This shield carries a servo motor's front bearing and bolts the motor to a machine by an 80 j6 spigot, 3 high, and four M6 cap screws from behind, on the diagonals of a 100 circle. Measured back from the flange face, the 20 x 52 x 15 bearing starts at 14.5 and may slide 0.6 forward to a DIN 472 ring; a wave washer 2.4 high and a 0.5 shim, bore 42, lie behind it, and a 52 x 1.5 O-ring keeps it from creeping. The housing, a cross 88 over flats with 58.5 ribs, meets it flush at 46, with an 84 sleeve reaching to 35, M5 screws at ±39, ±24 reaching to 34 and a 3 mm pin at 24, -39; a press tool needs four M3 threads on a 65 circle, the load is 775 N radial, and 10,000 are made a year.

The shoulders that take the M5 threads are thick, and thick aluminium poured in a gravity die stays sounder than under pressure, so I choose A356 and machine the seats. The bearing's bore is 52.03, which lets the ring slide. It ends in a shoulder at 32.4, after bearing, washer and shim, with a 44 hole for the shaft. The circlip's groove starts at 11.85 and leaves the 0.6 of travel.

A hub 61 across at its rear end surrounds the bore, 4.5 thick there and still 3.6 at the O-ring's groove. Pockets round it save metal; eight ribs, 3.5 wide at the mouth, tie it to the outer wall, and four of them stand behind the M3 threads on the diagonals. The outside tapers by 0.5 a side from the 89 square flange to meet the housing flush. At the flange an M6 head then clears the rib by 0.7. A 20 degree lead-in at the 84 register lets the sleeve's O-ring enter uncut.

CAD program (CadQuery, mm):

```python
"""Front shield."""

import math
import cadquery as cq

FRONT_SEAM = 46
FLANGE_W = 89
FLANGE_T = 8
FLANGE_CORNER_D = 120
FLANGE_EDGE_R = 1.5
BOLT_CIRCLE = 100
BOLT_HOLE = 7
SPIGOT_D = 80
SPIGOT_H = 3
TOOL_CIRCLE = 65  # four M3 holes for the bearing press
TOOL_THREAD = 3
TOOL_DEPTH = 6
BODY_W = 88
RIB_W = 58.5
LOBE_D = 99.5
SHOULDER_R = 6
VALLEY_R = 5
GROOVE_AT = (19.5, 22.5)
GROOVE_DEPTH = 0.5
STOCK = 1  # on the gravity die cast shields and the sawn housing
EDGE = 0.5  # lead-in chamfer
RING_LEAD_L = 1.2  # the mouth of a bore that an O-ring enters, at 20 degrees
RING_LEAD = RING_LEAD_L * math.tan(math.radians(20))
SLEEVE_D = 84
SLEEVE_FRONT = 35
TIE_X, TIE_Y = 39, 24
TIE_THREAD = 5
TIE_DEPTH = 13.5
TIE_PLACES = [(sx * TIE_X, sy * TIE_Y) for sx, sy in ((1, 1), (-1, 1), (-1, -1), (1, -1))]
PIN_PLACE = (TIE_Y, -TIE_X)  # clocks each shield
PIN_D = 3
PIN_L = 10
FRONT_BEARING = dict(bore=20, outside=52, width=15, corner=1.1, lands=(28.4, 42.6), balls=7, ball=9.5)
FRONT_BEARING_Z = 14.5
FRONT_BEARING_END = FRONT_BEARING_Z + FRONT_BEARING["width"]
FRONT_PLAY = 0.03  # the outer ring slides in its seat, cold or hot
FLOAT = 0.6  # from the outer ring to the bore circlip; the frame's lengths stray by 0.3, and heat adds 0.1
CLIP_PLAY = 0.05  # between a circlip and the flank that it bears on
CREEP_GROOVE = (54.6, 2)  # root, width
CREEP_RING_AT = (FRONT_BEARING_Z + FRONT_BEARING_END) / 2
WAVE = dict(od=51.6, bore=43.5, t=0.6, high=2.4, free=4.8)
WAVE_SHIM = (42, 51.8, 0.5)  # keeps the waves off the aluminium
FRONT_SEAT_END = FRONT_BEARING_END + WAVE["high"] + WAVE_SHIM[2]
FRONT_SHOULDER_D = 44
FRONT_HUB_END = 34.2
FRONT_HUB_D = 61
FRONT_WALL_Z = 3  # floor of the pockets
FRONT_RIBS, FRONT_RIB_W = 8, 3.5
BORE_CLIP = dict(t=2, lug=6.7, b=4.7, hole=2.5, groove=55, slot=2.15, gap=7.6)  # DIN 472
BORE_CLIP_Z = FRONT_BEARING_Z - FLOAT - BORE_CLIP["t"]
TAP_DRILL = {3: 2.5, 4: 3.3, 5: 4.2}
TAP_PITCH = {3: 0.5, 4: 0.7, 5: 0.8}
DRILL_POINT = 140


def polar(radius, angle):
    return radius * math.cos(math.radians(angle)), radius * math.sin(math.radians(angle))


def ring_of(diameter, count, start=45):
    return [polar(diameter / 2, start + 360 / count * k) for k in range(count)]


def half_section(points, rounds=()):
    """A section (radius, z) to revolve about z; rounds: (index of a point, radius)."""
    section = cq.Sketch().polygon([*points, points[0]])
    for index, radius in rounds:
        corner = cq.selectors.NearestToPointSelector((*points[index], 0))
        section = section.vertices(corner).fillet(radius).reset()
    return cq.Workplane("XZ").placeSketch(section)


def drill_depth(thread, depth):
    """The full diameter of a tap drill goes 1.6 pitches past the thread."""
    return round(depth + 1.6 * TAP_PITCH[thread], 1)


def drill_tip(diameter):
    return diameter / 2 / math.tan(math.radians(DRILL_POINT / 2))


def blind_hole(diameter, depth, thread=False):
    """A drilled or tapped hole with a chamfered mouth, from z = 0 down."""
    core = TAP_DRILL[diameter] if thread else diameter
    bottom = drill_depth(diameter, depth) if thread else depth
    r = diameter / 2
    wall = [(r, -depth), (core / 2, -depth), (core / 2, -bottom)] if thread else [(r, -depth)]
    return half_section([(0, 0), (r + 0.3, 0), (r, -0.3), *wall, (0, -bottom - drill_tip(core))]).revolve()


def cross_outline(grow=0):
    """Four flat ribs with round shoulders; the valleys between them clear the mounting bolts."""
    width, rib, lobe = BODY_W + 2 * grow, RIB_W + 2 * grow, LOBE_D + 2 * grow
    reach = rib / 2 + 1
    valleys = cq.selectors.BoxSelector((-reach, -reach, -1), (reach, reach, 1))
    return (
        cq.Sketch()
        .rect(width, rib)
        .rect(rib, width)
        .clean()
        .circle(lobe / 2, mode="i")
        .vertices(cq.selectors.InverseSelector(valleys))
        .fillet(SHOULDER_R + grow)
        .reset()
        .vertices(valleys)
        .fillet(VALLEY_R - grow)
        .reset()
    )


FRONT_BORE = FRONT_BEARING["outside"] + FRONT_PLAY
BORE_GROOVE_Z = BORE_CLIP_Z - CLIP_PLAY
FRONT_REGISTER_Z = SLEEVE_FRONT - 0.5
FRONT_ROOM_D = SLEEVE_D - 4.5 * STOCK


def front_grooves(top):
    """The grooves of one rib. They deepen toward the rear, which gives their flanks draft."""
    floor, flank, fall = 1.2, (GROOVE_DEPTH + 0.6) * math.tan(math.radians(30)), 0.02
    profile = [(-floor / 2, 0), (floor / 2, 0), (floor / 2 + flank, GROOVE_DEPTH + 0.6), (-floor / 2 - flank, GROOVE_DEPTH + 0.6)]
    way = cq.Vector(0, -fall * FRONT_SEAM, FRONT_SEAM)
    grooves = []
    for at in [side * x for x in GROOVE_AT for side in (1, -1)]:
        points = [cq.Vector(at + x, top - GROOVE_DEPTH + y, FLANGE_T) for x, y in profile]
        grooves.append(cq.Solid.extrudeLinear(cq.Wire.makePolygon(points, close=True), [], way))
    return cq.Workplane("XY").newObject(grooves)


def pocket_outline(inset=0):
    rib = FRONT_RIB_W + 2 * inset
    return (
        cq.Sketch()
        .circle(FRONT_ROOM_D / 2 - 0.9 - inset)
        .circle(FRONT_HUB_D / 2 + inset, mode="s")
        .polygon([(0, 0), (SLEEVE_D, 0), polar(SLEEVE_D, 360 / FRONT_RIBS), (0, 0)], mode="i")
        .rect(2 * SLEEVE_D, rib, mode="s")
        .rect(2 * SLEEVE_D, rib, angle=360 / FRONT_RIBS, mode="s")
        .vertices()
        .fillet(3 - inset)
        .reset()
    )


def front_pocket():
    """The room between two ribs of the bearing hub"""
    depth = FRONT_HUB_END - FRONT_WALL_Z
    floor = pocket_outline(depth * math.tan(math.radians(1.8)))
    return (
        cq.Workplane("XY", origin=(0, 0, FRONT_HUB_END))
        .placeSketch(pocket_outline(), floor.moved(cq.Location(cq.Vector(0, 0, -depth))))
        .loft(ruled=True)
        .faces("<Z")
        .edges()
        .fillet(1.2)
    )


def front_shield_casting():
    """The die parts at the flange face. Stock lies on the faces, the spigot and the bores."""
    grow = (FLANGE_W - BODY_W) / 2
    taper = math.degrees(math.atan(grow / FRONT_SEAM))
    lean = grow / FRONT_SEAM
    flange_w = FLANGE_W + 2 * STOCK * lean
    flange = cq.Sketch().rect(flange_w, flange_w).rect(FLANGE_CORNER_D, FLANGE_CORNER_D, angle=45, mode="i")
    shield = (
        cq.Workplane("XY", origin=(0, 0, -STOCK))
        .placeSketch(flange)
        .extrude(FLANGE_T + STOCK, taper=taper)
        .faces(">Z")
        .edges()
        .fillet(FLANGE_EDGE_R)
    )
    rear = cross_outline(-STOCK * lean).moved(cq.Location(cq.Vector(0, 0, FRONT_SEAM + 2 * STOCK)))
    cross = (
        cq.Workplane("XY", origin=(0, 0, -STOCK))
        .placeSketch(cross_outline(grow + STOCK * lean), rear)
        .loft(ruled=True)
    )
    shield = shield.union(cross)
    grooves = front_grooves(FLANGE_W / 2 - FLANGE_T * lean)
    for k in range(4):
        shield = shield.cut(grooves.rotate((0, 0, 0), (0, 0, 1), 90 * k))
    spigot = SPIGOT_D / 2 + STOCK
    shield = shield.union(half_section([
        (0, -SPIGOT_H - STOCK), (spigot, -SPIGOT_H - STOCK), (spigot + 0.15, -STOCK), (spigot + 2, -STOCK), (spigot + 2, 0), (0, 0),
    ], rounds=[(2, 1.5)]).revolve())
    # Bearing bore from the front, stator room from the rear
    bore, hole, room = FRONT_BORE / 2 - STOCK, FRONT_SHOULDER_D / 2 - STOCK, FRONT_ROOM_D / 2
    shield = shield.cut(half_section([
        (0, -SPIGOT_H - STOCK), (bore - 0.05, -SPIGOT_H - STOCK), (bore - 1.3, FRONT_SEAT_END - STOCK), (hole, FRONT_SEAT_END - STOCK),
        (hole - 0.2, FRONT_HUB_END), (room, FRONT_HUB_END), (room + 0.45, FRONT_SEAM + STOCK), (0, FRONT_SEAM + STOCK),
    ], rounds=[(2, 0.8), (5, 0.8)]).revolve())
    pocket = front_pocket()
    for k in range(FRONT_RIBS):
        shield = shield.cut(pocket.rotate((0, 0, 0), (0, 0, 1), 360 / FRONT_RIBS * k))
    return shield


def register_section(face, end, diameter):
    """What a boring tool takes for a register that starts at a face, with its lead-in."""
    way = 1 if face > end else -1
    r = diameter / 2
    return [(0, end), (r, end), (r, face - way * RING_LEAD_L), (r + RING_LEAD, face), (FLANGE_W, face), (FLANGE_W, face + way * 2), (0, face + way * 2)]


def make_front_shield():
    bore, spigot = FRONT_BORE / 2, SPIGOT_D / 2
    groove, slot, slot_end = BORE_CLIP["groove"] / 2, BORE_GROOVE_Z, BORE_GROOVE_Z + BORE_CLIP["slot"]
    shield = front_shield_casting()
    shield = shield.cut(half_section([
        (0, -SPIGOT_H - 2), (FLANGE_W, -SPIGOT_H - 2), (FLANGE_W, 0), (spigot, 0), (spigot, -SPIGOT_H + EDGE), (spigot - EDGE, -SPIGOT_H),
        (bore + 0.7, -SPIGOT_H), (bore, -SPIGOT_H + 0.7), (bore, slot), (groove, slot), (groove, slot_end), (bore, slot_end),
        (bore, FRONT_SEAT_END), (FRONT_SHOULDER_D / 2, FRONT_SEAT_END), (FRONT_SHOULDER_D / 2, FRONT_HUB_END + 1), (0, FRONT_HUB_END + 1),
    ]).revolve())
    shield = shield.cut(
        cq.Workplane("XY", origin=(0, 0, CREEP_RING_AT)).cylinder(CREEP_GROOVE[1], CREEP_GROOVE[0] / 2)
    )
    shield = shield.cut(half_section(register_section(FRONT_SEAM, FRONT_REGISTER_Z, SLEEVE_D)).revolve())

    facing_front = cq.Plane(origin=(0, 0, 0), xDir=(1, 0, 0), normal=(0, 0, -1))
    shield = (
        shield.copyWorkplane(cq.Workplane(facing_front))
        .pushPoints(ring_of(BOLT_CIRCLE, 4))
        .cskHole(BOLT_HOLE, BOLT_HOLE + 2 * EDGE, 90, depth=FLANGE_T + 1)
    )
    tool_hole = blind_hole(TOOL_THREAD, TOOL_DEPTH, True).rotate((0, 0, 0), (1, 0, 0), 180)
    for x, y in ring_of(TOOL_CIRCLE, 4):
        shield = shield.cut(tool_hole.translate((x, y, -SPIGOT_H)))
    tie_hole = blind_hole(TIE_THREAD, TIE_DEPTH, True)
    for x, y in TIE_PLACES:
        shield = shield.cut(tie_hole.translate((x, y, FRONT_SEAM)))
    return shield.cut(blind_hole(PIN_D, PIN_L / 2).translate((*PIN_PLACE, FRONT_SEAM)))


result = make_front_shield()
```
